- Carries a robot's track sprocket and the gear that drives it, overhung from two bearings.
- Along the shaft, in mm from the gear's inner face: gear 0 to 17; 6206 bearings 17 to 33 and 48 to 64; seal sleeve 64 to 80; sprocket 80 to 92; spacer to 154. All have 30 mm bores. A loose tube keeps the bearings' inner rings apart.
- Gear and sprocket have keyways for keys 8 wide and 7 high.
- A washer closes the stack at 154 and must clamp all of it.
- Behind the gear there is a recess 44 across and 3.5 deep.
- Torque: 50 N m rated, 120 at peak. Side load at the sprocket: up to 3,140 N, always from the same direction.
- Runs at 125 rpm, with wet grit outside the seal. 240 a year.

The side load stands still while the shaft turns, so the inner rings must sit tight or they creep. The journal under gear and bearings is ground to 30.01 mm. Beyond it the shaft drops to 29.96 mm, and sleeve, sprocket and spacer slide on.

C45 is strong enough. The sprocket's middle lies 30 mm beyond the outer bearing's, so bending is 3,140 × 30 = 94 N m, or 36 MPa in a 30 mm round. At peak torque each key pushes with 120 / 0.015 = 8 kN on 12 x 3.46 mm of keyway flank, about 190 MPa.

A 39 mm collar, 2.5 mm thick, fits the recess behind the gear with 1 mm to spare. An M12 thread in the other end draws the whole stack against it. The shaft stops 0.5 mm short of the washer, so the bolt clamps the parts and not the shaft.

It is turned from bar with a tailstock and zinc plated, with the journal left oversize. The journal is ground last, through the zinc: 0.008 mm of plating a side on a finished journal would make it 30.026 mm, too tight for the bearings. Inside the seal it can stay bare. The closed keyways are 20 mm long, which leaves 12 mm straight for square-ended keys.

The part in FreeCAD (millimetres):

```python
"""Sprocket shaft. z runs from the collar toward the washer; the gear's inner face lies at z = 6."""

import math
import FreeCAD as App
import Part
from FreeCAD import Vector

HULL_HALF = 205
TRACK_Y = 304
SPROCKET_W = 12
DRIVE_SEAT_T = 7
CASE_Y = HULL_HALF + DRIVE_SEAT_T
CASE_H = 23
GEAR_Z = 6
SHAFT_BEARING = (30, 62, 16)
BEARING_SPAN = 31
SHAFT_D, SHAFT_COLLAR, SHAFT_END = 30, 2.5, 160
GRIP = 0.02
PITCHES = {3: 0.5, 4: 0.7, 5: 0.8, 6: 1, 8: 1.25, 10: 1.5, 12: 1.75}


def section(*points):
    """The half section of a round piece, as (radius, z)."""
    corners = [Vector(x, 0, z) for x, z in points]
    return Part.Face(Part.makePolygon(corners + corners[:1]))


def hole(part, d, depth, z):
    """Drills down from a face at height z."""
    return part.cut(Part.makeCylinder(d / 2, depth, Vector(0, 0, z - depth)))


def blind(part, d, depth, z):
    point = d / 2 * math.tan(math.radians(20))
    part = hole(part, d, depth, z)
    return part.cut(Part.makeCone(d / 2, 0, point, Vector(0, 0, z - depth), Vector(0, 0, -1)))


def tapped(part, d, depth, z):
    """A blind thread, with its core drilled three pitches deeper."""
    part = hole(part, d, depth, z)
    return blind(part, round(d - PITCHES[d] + 0.01, 1), depth + 3 * PITCHES[d], z)


def keyway(width, length, floor, z):
    """A closed keyway on the +x side of a shaft."""
    half, end = width / 2, length / 2
    low, high = z - end + half, z + end - half
    return Part.Face(Part.Wire([
        Part.makeLine(Vector(floor, half, low), Vector(floor, half, high)),
        Part.Arc(Vector(floor, half, high), Vector(floor, 0, z + end), Vector(floor, -half, high)).toShape(),
        Part.makeLine(Vector(floor, -half, high), Vector(floor, -half, low)),
        Part.Arc(Vector(floor, -half, low), Vector(floor, 0, z - end), Vector(floor, half, low)).toShape(),
    ]))


COVER_SHOULDER = BEARING_SPAN + SHAFT_BEARING[2]
SPROCKET_Z = TRACK_Y - SPROCKET_W / 2 - CASE_Y
SLEEVE_Z = CASE_H + COVER_SHOULDER
SHAFT_JOURNAL = SHAFT_D + GRIP / 2
GEAR_KEY, SPROCKET_KEY = (GEAR_Z + 10.5, 12), (SPROCKET_Z + SPROCKET_W / 2, SPROCKET_W)  # middle and length of the square-ended keys

r, journal, tail = SHAFT_D / 2 - 0.02, SHAFT_JOURNAL / 2, GEAR_Z - SHAFT_COLLAR
top = SHAFT_END - 0.5
shaft = section(
    (0, tail), (19.5 - 0.5, tail), (19.5, tail + 0.5), (19.5, GEAR_Z),
    (journal, GEAR_Z), (journal, SLEEVE_Z - 0.5), (r, SLEEVE_Z),
    (r, top - 1), (r - 1, top), (0, top),
).revolve(Vector(0, 0, 0), Vector(0, 0, 1), 360)
for z, long in (GEAR_KEY, SPROCKET_KEY):
    shaft = shaft.cut(keyway(8, long + 8, SHAFT_D / 2 - 4, z).extrude(Vector(5, 0, 0)))
shaft = tapped(shaft, 12, 26, top)

result = shaft.removeSplitter()
Part.show(result)
```
